The turning floor of a desktop robot arm, with the near support for its shoulder, is one of 1,000 a year and works indoors. From the base axis and the floor's underside, the shoulder axis lies 41 mm forward and 47.5 mm up, and its servo (case 40.5 × 20 mm, M3 holes on 49 × 10 mm, shaft 10.1 mm from one end, stalling at 1.08 N m) seats on a face 31 mm to the near side; the floor takes a bearing cup (36 mm pilot, four M3 at 21.5 mm radius and 45°), two M3 standoffs 25.5 mm back and 10 mm each side, and the far support's two M3 screws 25 mm fore and aft and 23 mm across, adjustable by 1 mm each way. Leads are tied to it in two places, and a crank sweeps a 37 mm radius in the support's own plane, at worst centred 36 mm back and 57.5 mm up.

Floor and near cheek meet at a right angle, so one piece of 2 mm 5052-H32, cut by laser and folded once, keeps the shoulder square to the floor without a joint. The far support stays separate, because its place has to be adjusted.

The servo's window is turned 45°, with the long end of the case down and back. The cheek can then reach forward to the shoulder and still stand on a floor that ends 32 mm ahead of the axis. It is rounded to 23 mm about the shoulder. Its stepped rear edge leaves 2.8 mm to the crank's circle.

The floor has a 36.2 mm hole for the pilot, and slots that give the far support 1 mm each way. A slot splits the bend into strips of 18 and 22 mm. Small slots take the cable ties. The servo's M3 holes are tapped straight into the cheek.

CAD program (FreeCAD, mm):

```python
"""Turret. The origin is on the base axis at the table, 34.5 mm below the floor's underside; forward is -x, and the near side is -y."""

import FreeCAD as App
import Part
from FreeCAD import Vector
from math import cos, radians, sin

T = 2
BEND = 2 * T
RELIEF = 1  # how far a slot along a bend runs into the flats
M3_CLEAR = 3.4
SPARE_D = 3.2  # close holes for M3 screws, and for the user's own fittings
SHOULDER_X, SHOULDER_Z = -41, 82
SERVO_L, SERVO_W, SERVO_SHAFT = 40.5, 20, 10.1
SERVO_MID = SERVO_L / 2 - SERVO_SHAFT
LUG_SPAN = 53.6
LUG_HOLES = [(SERVO_MID + x, y) for x in (-24.5, 24.5) for y in (-5, 5)]
WINDOW_L, WINDOW_W, WINDOW_R = SERVO_L + 0.5, SERVO_W + 0.5, 1
TURN_W = 7
BASE_H = 17.5
TURN_STANDOFF = 6
RING_Z = BASE_H + TURN_STANDOFF
BEARING_Z = RING_Z + T
FLOOR_Z = BEARING_Z + TURN_W + T
RING_SCREW_R = 21.5
RING_HOLES = [(RING_SCREW_R * cos(radians(a)), RING_SCREW_R * sin(radians(a))) for a in (45, 135, 225, 315)]
CUP_PILOT_D = 36
TURRET_HALF, CHEEK_R, SERVO_TILT = 31, 23, 45
FLOOR_FRONT, FLOOR_REAR, FLOOR_SLOT = -32, 31, (-14, 9)
FLOOR_HALF = TURRET_HALF - BEND
CHEEK_SCREWS = [(-25, 23), (25, 23)]
CHEEK_SET = 1
PLATE_HOLES = [(25.5, -10), (25.5, 10)]
TIE_T = 1
TIE_SPAN = 7.5
TIE_SLOT = (3.5, 2)
FLOOR_TIE_AT, WRAP_TIE_AT = (-28, 12.5), (FLOOR_REAR - 3, -17)


def rounded_box(x, y, length, width, radius):
    """A block as thick as the sheet, centred on x, y, with rounded upright edges."""
    box = Part.makeBox(length, width, T, Vector(x - length / 2, y - width / 2, 0))
    return box.makeFillet(radius, [e for e in box.Edges if e.BoundBox.ZLength > T / 2])


def bend_section(x, centre, start, angle=90, sheet=T):
    """The sheet's section through a bend, across the robot at x."""
    def point(r, a):
        return Vector(x, centre[0] + r * cos(radians(a)), centre[1] + r * sin(radians(a)))

    middle, end = start + angle / 2, start + angle
    inner, outer = (Part.Arc(point(r, start), point(r, middle), point(r, end)).toShape() for r in (sheet, 2 * sheet))
    return Part.Face(Part.Wire([
        outer,
        Part.LineSegment(point(2 * sheet, end), point(sheet, end)).toShape(),
        inner,
        Part.LineSegment(point(sheet, start), point(2 * sheet, start)).toShape(),
    ]))


def relief(span, y):
    """The part of a slot along a bend that lies in a flat."""
    return rounded_box(sum(span) / 2, y, span[1] - span[0], 4 * RELIEF, RELIEF * 1.5)


def holes(*spots):
    """Round holes, each x, y and diameter."""
    return [Part.makeCylinder(d / 2, T, Vector(x, y, 0)) for x, y, d in spots]


def slot(start, end, width):
    """A slot with its end arcs centred on start and end."""
    a, b = Vector(*start, 0), Vector(*end, 0)
    along = (b - a).normalize() * (width / 2)
    across = Vector(-along.y, along.x, 0)
    wire = Part.Wire([
        Part.LineSegment(a - across, b - across).toShape(),
        Part.Arc(b - across, b + along, b + across).toShape(),
        Part.LineSegment(b + across, a + across).toShape(),
        Part.Arc(a + across, a - along, a - across).toShape(),
    ])
    return Part.Face(wire).extrude(Vector(0, 0, T))


def servo_cutout():
    """Window and four tapped M3 holes (49 x 10) for a standard servo, about its shaft."""
    rib = (LUG_SPAN - 2 - 2) / 2
    return [
        rounded_box(SERVO_MID, 0, WINDOW_L, WINDOW_W, WINDOW_R),
        slot((SERVO_MID - rib, 0), (SERVO_MID + rib, 0), 2),
        *holes(*[(x, y, 3) for x, y in LUG_HOLES]),
    ]


def cheek(root_z):
    """A side of the turret, down to its bend."""
    def crown_point(a):
        return Vector(SHOULDER_X + CHEEK_R * cos(radians(a)), SHOULDER_Z + CHEEK_R * sin(radians(a)), 0)

    first, middle, last = (crown_point(SERVO_TILT + a) for a in (0, 95, 190))
    crown = Part.Arc(first, middle, last).toShape()
    corners = [(FLOOR_FRONT - 1, root_z + 1), (FLOOR_FRONT, root_z), (FLOOR_REAR, root_z), (FLOOR_REAR, 45.5), (22.5, 54.5),
               (13.5, 55.5), (-2.5, 71.5), (-2.5, 77)]
    sides = Part.makePolygon([last] + [Vector(x, y, 0) for x, y in corners] + [first])
    plate = Part.Face(Part.Wire([crown] + sides.Edges)).extrude(Vector(0, 0, T))

    tilt = App.Placement(Vector(SHOULDER_X, SHOULDER_Z, 0), App.Rotation(Vector(0, 0, 1), -SERVO_TILT))
    servo = servo_cutout()
    servo += holes((-8.3, 15, SPARE_D), (-8.3, -15, SPARE_D), (1, 18.5, SPARE_D), (1, -18.5, SPARE_D), (26.5, 19.5, SPARE_D))
    cuts = [c.transformed(tilt.toMatrix()) for c in servo]
    cuts.append(slot((-1.5, 61), (5.3, 54.2), 4))
    cuts += holes((21.5, 49.5, SPARE_D))
    cuts.append(relief(FLOOR_SLOT, root_z - RELIEF))
    plate = plate.cut(cuts)

    # stand the plate up, with its outer face at -TURRET_HALF
    upright = App.Placement(Vector(0, T - TURRET_HALF, 0), App.Rotation(Vector(1, 0, 0), 90))
    return plate.transformed(upright.toMatrix())


def make_floor(far_edge):
    """The flat floor, up to its bend."""
    plate = Part.makeBox(FLOOR_REAR - FLOOR_FRONT, far_edge + FLOOR_HALF, T, Vector(FLOOR_FRONT, -FLOOR_HALF, 0))
    plate = plate.makeFillet(2, [e for e in plate.Edges if e.BoundBox.ZLength > T / 2 and e.CenterOfMass.y > 0])

    cuts = [relief(FLOOR_SLOT, -FLOOR_HALF - RELIEF)]
    cuts += holes((0, 0, CUP_PILOT_D + 0.2), *[(x, y, M3_CLEAR) for x, y in RING_HOLES + PLATE_HOLES])
    for x, y in CHEEK_SCREWS:
        cuts.append(slot((x, y - CHEEK_SET), (x, y + CHEEK_SET), SPARE_D))
    x, y = FLOOR_TIE_AT
    for side in (-1, 1):
        cuts.append(rounded_box(x, y + side * (TIE_SPAN + TIE_T) / 2, *TIE_SLOT, 0.4))
    cuts.append(rounded_box(*WRAP_TIE_AT, TIE_SLOT[1], TIE_SLOT[0], 0.4))
    return plate.cut(cuts).translated(Vector(0, 0, FLOOR_Z))


def make_turret():
    """The floor and the near cheek."""
    root_z, far_edge = FLOOR_Z + BEND, FLOOR_HALF + CHEEK_SET
    parts = [make_floor(far_edge)]
    for start, end in ((FLOOR_FRONT, FLOOR_SLOT[0]), (FLOOR_SLOT[1], FLOOR_REAR)):
        parts.append(bend_section(start, (-FLOOR_HALF, root_z), 180).extrude(Vector(end - start, 0, 0)))
    return cheek(root_z).fuse(parts).removeSplitter()


result = make_turret()
Part.show(result)
```
